In a warehouse robot's lift, two cross shafts rock through 44°, and each has three identical arms fixed to it for good: two raise the load and one is pulled by the drive. The shaft is 38.1 mm in diameter, and its axis is the datum. At 80 mm from it each arm holds a dry bush for a 16 mm pin, 18 mm outside and 15 mm long. A pair of flat links straddles the arm there, with 16.88 mm between them. The worst load at the pin is 9 kN across the arm. The arms on one shaft must end up with their pins parallel to it. Yearly need: 6,000.

Six thousand flat levers a year suit laser cutting. I use S355 plate 15.88 mm thick, which leaves 0.5 mm to the link on each side, covers the 15 mm bush, and welds to the shaft.

The outline is two round ends joined by their tangents. The big end has a 30 mm radius round a 38.4 mm hole, which slips over the shaft with 0.3 mm to spare and leaves 10.8 mm of steel beside the weld. Where the arm leaves the shaft it is 55 mm deep: 9 kN on 61 mm gives about 69 MPa.

The small end has an 18 mm radius, so 9 mm stands round the bush, and its section sees 32 MPa. The bush itself carries 38 MPa. The laser cuts the eye to only 16 mm. Once the arms are welded on, it is bored parallel to the shaft and reamed to 18 mm, because welding would pull finished holes out of true, and a reamer alone follows the hole it finds. A lead-in on the eye helps the bush to start.

The part in build123d (millimetres):

```python
"""Rocker arm. Three are MIG-welded to each shaft: two lift, and the third is the lever."""

from collections import namedtuple
from math import acos, cos, degrees, radians, sin
from build123d import *

SIDES = (-1, 1)  # the arm's two straight edges, below and above its middle line
MIDDLE = [(0, 0)]
Holes = namedtuple("Holes", "face at d depth kind blind sink counter", defaults=("drill", False, 0, None))


def polar(r, angle, about=(0, 0)):
    return about[0] + r * cos(radians(angle)), about[1] + r * sin(radians(angle))


def top(z):
    return Plane.XY.offset(z)


ARM_T = 15.88
PITCH = {3: 0.5, 4: 0.7, 5: 0.8, 6: 1, 8: 1.25, 10: 1.5}
LEAD = 0.5  # lead-in chamfers
WELD_PLAY = 0.3
ARM_L = 80
BUSH_D = 18
EYE_R = 18
SHAFT_D = 38.1
ARM_HOLES = [Holes(top(ARM_T), [(ARM_L, 0)], BUSH_D, ARM_T, "ream", sink=BUSH_D + 2 * LEAD)]


def round_bar(d, z0, z1, at=MIDDLE, face=Plane.XY, mode=Mode.ADD):
    with BuildSketch(face.offset(z0)) as plan:
        with Locations(*at):
            Circle(d / 2)
    extrude(plan.sketch, z1 - z0, mode=mode)


def bore(d, z0, z1, at=MIDDLE, face=Plane.XY):
    round_bar(d, z0, z1, at, face, Mode.SUBTRACT)


def turned(profile, mode=Mode.ADD):
    """A profile of (radius, z) revolved about z."""
    with BuildSketch(Plane.XZ) as half:
        Polygon(*profile, align=None)
    revolve(half.sketch, Axis.Z, mode=mode)


def pilot_hole(holes):
    """Diameter and depth of the drill that goes before a tap or reamer."""
    if holes.kind == "tap":
        return round(holes.d - PITCH[holes.d] + 0.01, 1), holes.depth + holes.blind * 2.5 * PITCH[holes.d]
    if holes.kind == "ream":
        return round(holes.d - (0.2 if holes.d < 13 else 0.5), 1), holes.depth
    return holes.d, holes.depth


def hole_form(holes):
    """The room that one hole of a pattern takes."""
    r, (pilot_d, pilot_depth) = holes.d / 2, pilot_hole(holes)
    mouth = [(holes.sink / 2, 0), (r, r - holes.sink / 2)] if holes.sink else [(r, 0)]
    if holes.counter:
        mouth = [(holes.counter[0] / 2, 0), (holes.counter[0] / 2, -holes.counter[1]), (r, -holes.counter[1])]
    tip = [(pilot_d / 2, -holes.depth), (pilot_d / 2, -pilot_depth)] if pilot_depth > holes.depth else []
    with BuildPart() as form:
        turned([(0, 0), *mouth, (r, -holes.depth), *tip, (0, -pilot_depth)])
    return form.part


def drill(patterns):
    forms = [(holes, hole_form(holes)) for holes in patterns]
    add([holes.face.location * Pos(*p) * form for holes, form in forms for p in holes.at], mode=Mode.SUBTRACT)


def lever_outline(big_r, length):
    """Two round ends joined by their tangents."""
    lean = degrees(acos((big_r - EYE_R) / length))
    with BuildSketch() as plan:
        with BuildLine():
            CenterArc((0, 0), big_r, lean, 360 - 2 * lean)
            CenterArc((length, 0), EYE_R, -lean, 2 * lean)
            for s in SIDES:
                Line(polar(big_r, s * lean), polar(EYE_R, s * lean, (length, 0)))
        make_face()
    return plan.sketch


with BuildPart() as part:
    extrude(lever_outline(30, ARM_L), ARM_T)
    bore(SHAFT_D + WELD_PLAY, 0, ARM_T)
    drill(ARM_HOLES)

result = part.part
```
